- Gives a 290 g robot its grip on painted maze panels, indoors and in dust. It also twists on the floor whenever the robot turns on the spot.
- Datum: the hub's inner end, on the wheel axis.
- Hub: aluminium, 27 mm diameter, 20.5 mm long, edges chamfered 0.4. Two grooves all round, 2 mm wide and 0.5 deep, start at 4 and 7.5 mm.
- The axle runs 16.5 mm above the floor.
- Radially, the nearest fixed part is a pillar 18.3 mm from the axis.
- An M4 set screw lies radially in the hub at 13 mm. It must go in and out with the tyre in place.
- Torque up to 70 mN m; 26 N of load when a hand leans on the robot.
- The tread must never creep off the hub.
- Quantity: 1,200 a year.

A stretched-on ring could creep under that twisting, so the silicone is moulded straight onto the primed hub. The bond carries the torque easily: 70 mN m at 13.5 mm radius is 5.2 N, spread over some 1,600 mm². Silicone that fills the hub's two grooves forms ribs, which hold the tread sideways even if the bond weakens.

The axle height fixes 33 mm outside diameter, so the tread is 3 mm thick and runs 1.8 mm clear of the pillar. I make it 19 mm wide, starting 0.5 mm from the hub's inner end. It thus stops short of both chamfers and has no feather edge there. The outer edges are rounded at R1.5, so a turn on the spot doesn't peel a sharp corner.

A radial 4.4 mm hole passes the M4 screw and its key. A pin in the mould forms it, in line with the hub's thread.

The part in CadQuery (millimetres):

```python
"""Tyre. Silicone moulded onto the hub; z runs outward along the wheel axis from the hub's inner end, the set screw's hole lies along x."""

import cadquery as cq

TYRE_D, TYRE_W, TYRE_EDGE_R = 33, 19, 1.5
HUB_D = 27
TYRE_START = 0.5  # from the hub's inner end
KEY_GROOVES, KEY_GROOVE_W, KEY_GROOVE_DEPTH = (4, 7.5), 2, 0.5  # they key the tyre
SET_SCREW_Z = 13
TYRE_HOLE_D = 4.4  # for the set screw and its key

tyre = (
    cq.Workplane("XY", origin=(0, 0, TYRE_START))
    .circle(TYRE_D / 2)
    .extrude(TYRE_W)
    .edges("%CIRCLE")
    .fillet(TYRE_EDGE_R)
    .faces(">Z")
    .workplane()
    .hole(HUB_D)
)

for z in KEY_GROOVES:
    key = (
        cq.Workplane("XY", origin=(0, 0, z))
        .circle(TYRE_D / 2 - TYRE_EDGE_R)
        .circle(HUB_D / 2 - KEY_GROOVE_DEPTH)
        .extrude(KEY_GROOVE_W)
    )
    tyre = tyre.union(key)

set_screw_hole = (
    cq.Workplane("YZ", origin=(0, 0, SET_SCREW_Z))
    .circle(TYRE_HOLE_D / 2)
    .extrude(TYRE_D)
)

result = tyre.cut(set_screw_hole)
```
